A robot carries its team's marker out to one side, high on its mast. This is the arm that it hangs from.

- The mast's cap has a level slot for it, 8.3 mm wide, 1.8 mm high and 10 mm deep.
- The marker hangs on an M3 screw, 65 mm out from the slot's mouth.
- Marker: 100 g at most, and it swings as the robot drives.
- People reach past it, so no sharp corners.
- One is needed.

The slot takes a flat strip, so I laser one from 1.52 mm aluminium sheet, 8 mm wide. It needs no bend. The play of about 0.3 mm each way leaves room for glue.

A marker of 100 g, 65 mm out, bends it with 64 N mm. On a section modulus of 3.1 mm³ that is 21 MPa, and the tip sinks by about half a millimetre. 5052-H32 has ample reserve for the swinging.

The strip is 85 mm long: 10 in the slot, 65 to the screw, and 10 beyond it, so the 3.4 mm hole has metal all round. The outer corners are rounded by 3 mm and the piece is tumbled smooth. The inner end stays square to fill the slot.

The part in build123d (millimetres):

```python
"""Side strip. Stands out from the mast guide, with a screw at its tip to hang the team's marker on."""

from build123d import *

THIN = 1.52
CLEAR = {3: 3.4, 4: 4.5}
STRIP = (85, 8)
STRIP_SCREW = 75


def outline(*corners):
    """A polygon through corners (x, y) or (x, y, radius)."""
    with BuildSketch() as shape:
        with BuildLine():
            Polyline(*[c[:2] for c in corners], close=True)
        make_face()
        for c in corners:
            if len(c) == 3:
                fillet(shape.vertices().sort_by_distance((c[0], c[1], 0))[0], c[2])
    face = shape.face()
    return face if face.normal_at().Z > 0 else -face


def prism(plane, shape, amount, mode=Mode.ADD, both=False):
    extrude(plane * shape, amount, dir=plane.z_dir, both=both, mode=mode)


def holes(plane, spots, d, depth=None):
    with Locations(plane), Locations(*spots):
        Hole(d / 2, depth)


with BuildPart() as strip:
    length, width = STRIP
    prism(Plane.XY, outline((0, -width / 2), (length, -width / 2, 3), (length, width / 2, 3), (0, width / 2)), THIN)
    holes(Plane.XY, [(STRIP_SCREW, 0)], CLEAR[3])

result = strip.part
```
